Between the shoulder and the hollow arm of a small robot figure sits this link, on which the arm spreads by 90 degrees and stays where a hand leaves it. Taking the hinge pin as datum, with the arm hanging down, it turns in a slot 8.56 mm wide whose inner wall is 9 mm away, on a 2 mm steel pin with a central knurl of 2.2 x 5 mm that should turn with it, and two O-rings of 2 x 1.5 mm are at hand for friction; a shelf 3.07 mm below the pin, 4.6 to 9 mm inward, is there to stop the spread. The arm's two halves close round it with an end wall 1.5 mm thick that starts 9 mm below the pin and has an opening of 4.1 x 7.1 mm; pulls reach 20 N, and 120,000 are used yearly.

Friction has to come from something that doesn't wear loose, so the rounded head, 10 mm across and 7.8 long, has a seat for an O-ring at each end. The seats' floors lie 3.15 mm from the middle, which leaves 1.13 mm to the slot's wall and squeezes the 1.5 mm cord by 25 %. The 2 mm bore grips the pin's knurl, so the pin can't wander out.

A neck of 4 x 7 mm fills the arm's opening. A collar above the end wall and a tail below it, both 9 mm wide, trap that wall in a groove of 1.65 mm, and no screw or glue is needed on the link. A 20 N pull on 28 mm² of neck is under 1 MPa.

A lug on top leans 20 degrees inward. At 90 degrees of spread its corner meets the shelf. The piece is ABS, parted through its middle, with its flanks drafted both ways.

CAD program (FreeCAD, mm):

```python
"""Arm link. Origin on the hinge pin. The collar lies on the arm's end, the tail under it."""

import math
import FreeCAD as App
import Part
from FreeCAD import Vector

THIN_WALL = 1.5
DRAFT = 0.5
PLAY = 0.2
HUB_SLOT = 4.2
PIN_D = 2
RING_CORD, RING_FLOOR = 1.5, 3.15  # an O-ring on each side of the link, squeezed by 25% against the cheek: some 50 mN m of friction
BALL_R = 5
LINK_NECK = (4, 7)
LINK_COLLAR = (9, 13)
LINK_LUG = 6.3
LUG_LEAN = 20
ARM_DROP = 9


def slope(degrees):
    return math.tan(math.radians(degrees))


def drafted(sides, z0, z1, angle=DRAFT, radius=0):
    """An oblong raised from z0 to z1; its sides lean in toward z1."""
    x0, x1, y0, y1 = sides
    lean = abs(z1 - z0) * slope(angle)
    root = oblong(x0, x1, y0, y1, z0, radius)
    tip = oblong(x0 + lean, x1 - lean, y0 + lean, y1 - lean, z1, radius - lean if radius else 0)
    return Part.makeLoft([root, tip], True, True)


def oblong(x0, x1, y0, y1, z, radius=0):
    if not radius:
        return Part.makePolygon([Vector(x0, y0, z), Vector(x1, y0, z), Vector(x1, y1, z), Vector(x0, y1, z), Vector(x0, y0, z)])
    centres = [(x1 - radius, y1 - radius), (x0 + radius, y1 - radius), (x0 + radius, y0 + radius), (x1 - radius, y0 + radius)]
    arcs = [Part.makeCircle(radius, Vector(x, y, z), Vector(0, 0, 1), 90 * i, 90 * i + 90) for i, (x, y) in enumerate(centres)]
    edges = []
    for arc, following in zip(arcs, arcs[1:] + arcs[:1]):
        edges += [arc, Part.makeLine(arc.Vertexes[-1].Point, following.Vertexes[0].Point)]
    return Part.Wire(edges)


def bore(at, d, z0, z1):
    return Part.makeCylinder(d / 2, abs(z1 - z0), Vector(*at, z0), Vector(0, 0, z1 - z0))


neck, inside = LINK_NECK[0] / 2, -ARM_DROP - THIN_WALL - 0.15
hub = bore((0, 0), 2 * BALL_R, PLAY - HUB_SLOT, HUB_SLOT - PLAY)
hub = hub.makeFillet(3, [e for e in hub.Edges if isinstance(e.Curve, Part.Circle)])
hub = hub.rotated(Vector(0, 0, 0), Vector(0, 0, 1), -90)  # the seam goes to the neck's side

parts = []
for way in (-1, 1):
    parts.append(drafted((-neck, neck, inside, -2), 0, way * LINK_NECK[1] / 2, 1))
    parts.append(drafted((-LINK_COLLAR[0] / 2, LINK_COLLAR[0] / 2, 0.05 - ARM_DROP, 1.35 - ARM_DROP), 0, way * LINK_COLLAR[1] / 2, radius=0.5))
    parts.append(drafted((-LINK_COLLAR[0] / 2, LINK_COLLAR[0] / 2, inside - THIN_WALL, inside + 0.05), 0, way * LINK_NECK[1] / 2, 1))
    parts.append(drafted((-1, 1.4, 2, LINK_LUG), 0, way * 1.8, 1).rotated(Vector(0, 0, 0), Vector(0, 0, 1), LUG_LEAN))
link = hub.multiFuse(parts).removeSplitter()

link = link.cut(bore((0, 0), PIN_D, -HUB_SLOT, HUB_SLOT))
for way in (-1, 1):
    link = link.cut(bore((0, 0), PIN_D + 2 * RING_CORD + 0.6, way * RING_FLOOR, way * HUB_SLOT))

result = link
Part.show(result)
```
